A motor driver has to sit in the middle of a robot's aluminium tray, insulated from it and removable as a unit. Datum: centre of the tray's floor, x across, y rearward; mm.

- Driver: 75 × 59, centred at (0, 3), four holes at 38.1 × 50.8. It stands on 4 spacers for air. Its M3 × 16 screws come from above and pass 8.6 of driver and spacer.
- Tray: 2.5 thick, holes at (±31, −22) and (±31, 28) for M3 × 10 screws from below.
- Free floor: x ±39, y −50 to 47.
- No screw may touch another or stand out into the driver.
- −10 to 45 °C, dry.
- 150 a year.

Both sets of screws end inside this plate, and that sets its thickness. From below, 10 − 2.5 = 7.5 mm enters; from above, 16 − 8.6 = 7.4 mm. A plate of 8 mm takes both without a tip coming through.

ABS insulates, and at this thickness it holds M3 threads directly, so no loose nuts are needed. The plate is routed from sheet, then drilled and tapped in a jig that keeps the eight holes to their two patterns. The sets are 12 mm apart across the robot, so they never meet.

The outline is 76 × 66 mm with 4 mm corners. That carries the whole driver and leaves 1 mm on each side to the neighbouring battery mounts. It runs from y −30 to 36, centred on the driver, with at least 5.5 mm of material beyond the outermost holes.

The part in build123d (millimetres):

```python
"""Electronics plate."""

from build123d import *

PLATE_WIDTH, PLATE_FRONT, PLATE_REAR, PLATE_THICK, PLATE_R = 76, -30, 36, 8, 4
PLATE_SCREW_X, PLATE_SCREW_YS = 31, (-22, 28)
DRIVER_Y = 3
DRIVER_HOLES = (38.1, 50.8)
PLATE_SCREWS = [(x, y) for x in (-PLATE_SCREW_X, PLATE_SCREW_X) for y in PLATE_SCREW_YS]
DRIVER_SCREWS = [(i * DRIVER_HOLES[0] / 2, DRIVER_Y + j * DRIVER_HOLES[1] / 2) for i in (-1, 1) for j in (-1, 1)]

with BuildPart() as plate:
    with BuildSketch():
        with Locations((0, (PLATE_FRONT + PLATE_REAR) / 2)):
            RectangleRounded(PLATE_WIDTH, PLATE_REAR - PLATE_FRONT, PLATE_R)
    extrude(amount=PLATE_THICK)
    with Locations(*PLATE_SCREWS, *DRIVER_SCREWS):
        Hole(3 / 2)

result = plate.part
```
